Five PVC filter canisters lie side by side behind the rear wall of an ozone exposure chamber, and this part holds their rear ends in line while users screw the caps on and off by hand from outside; 120 are needed a year. From the middle canister's axis the others lie at 75 and 150 mm on either side, each ends in a spigot 58 mm across and 10 mm long with a 60 mm shoulder, and its cap, 60 mm across, starts 15 mm inside the wall and is turned by two wings that stand 6.5 mm out of it. Four M4 screws come through the wall at x = ±112.5, y = ±26, a 4 mm pin that sets the angle of one end canister stands 37 mm outboard of that canister's axis and 12 mm below it, a roof beam passes 39.5 mm above the axes, and the gas inside carries ozone.

One plate sets the pitch, height and depth of all five canisters, so no bracket has to be adjusted. I make it of PVC because the canisters can then be cemented in. It is sawn from plate to 390 x 76 mm and milled; 120 a year would not pay for a mould.

The thickness adds up from its two jobs: 10 mm for the spigots and 15 mm for the caps, so 25 mm. The seats are 58.1 mm across, which leaves 0.1 mm for cement, and a 0.3 mm chamfer leads the spigots in. The shoulders stop on the front face and fix the depth.

From the back, wells of 68 mm leave 4 mm round each cap, with a 7 mm web between neighbours. The M4 threads sit midway between canisters, where the plate is solid. They are blind, with 11 mm of thread. The angle pin is pressed into a hole of 3.98 mm.

The part in FreeCAD (millimetres):

```python
"""Head plate. The canisters' spigots are cemented into its front, and their caps lie in wells in its back.

The origin lies on the middle canister's axis, in the back face; y points down, and z out through the wall."""

import FreeCAD as App
import Part
from FreeCAD import Vector

CORE = {4: 3.3}  # tapping drills
RUN_OUT = 3  # a tapping drill goes this much deeper than a blind thread
DOWEL_PRESS = 0.02  # holes for m6 dowels are reamed this much under size
CAN_PITCH = 75
CANS_X = [290 - k * CAN_PITCH for k in range(5)]  # particle filter, catalyst, carbon, dust filter, dryer
WELL_D, WELL_DEPTH = 68, 15  # clears each rear cap, with room for the fingers beside its wings
CAN_PLAY = 0.1
SPIGOT_D, SPIGOT_L, SPIGOT_LEAD = 58, 10, 0.3  # a turned end, whose shoulder stops on the head plate
SIDE_PORT = 20
CLOCK_D = 4
CLOCK_OUT = 37
RACK_X = CANS_X[2]
RACK_L = 390
HEAD_PLATE_H, HEAD_PLATE_T, HEAD_PLATE_HOLES, HEAD_PLATE_TAP = 76, WELL_DEPTH + SPIGOT_L, (3 * CAN_PITCH, 52), 11

CLOCK_AT = Vector(CANS_X[4] - CLOCK_OUT - RACK_X, (SIDE_PORT + CLOCK_D) / 2, -HEAD_PLATE_T)

seat_r = (SPIGOT_D + CAN_PLAY) / 2
plate = Part.makeBox(RACK_L, HEAD_PLATE_H, HEAD_PLATE_T, Vector(-RACK_L / 2, -HEAD_PLATE_H / 2, -HEAD_PLATE_T))
for can_x in CANS_X:
    x = can_x - RACK_X
    plate = plate.cut(Part.makeCylinder(WELL_D / 2, WELL_DEPTH, Vector(x, 0, -WELL_DEPTH)))
    plate = plate.cut(Part.makeCylinder(seat_r, HEAD_PLATE_T, Vector(x, 0, -HEAD_PLATE_T)))

leads = [e for e in plate.Edges if isinstance(e.Curve, Part.Circle) and abs(e.CenterOfMass.z + HEAD_PLATE_T) < 0.01]
plate = plate.makeChamfer(SPIGOT_LEAD, leads)

for x in (-HEAD_PLATE_HOLES[0] / 2, HEAD_PLATE_HOLES[0] / 2):
    for y in (-HEAD_PLATE_HOLES[1] / 2, HEAD_PLATE_HOLES[1] / 2):
        # M4
        drill = HEAD_PLATE_TAP + RUN_OUT
        plate = plate.cut(Part.makeCylinder(4 / 2, HEAD_PLATE_TAP, Vector(x, y, -HEAD_PLATE_TAP)))
        plate = plate.cut(Part.makeCylinder(CORE[4] / 2, drill, Vector(x, y, -drill)))

plate = plate.cut(Part.makeCylinder((CLOCK_D - DOWEL_PRESS) / 2, HEAD_PLATE_T, CLOCK_AT))

result = plate
Part.show(result)
```
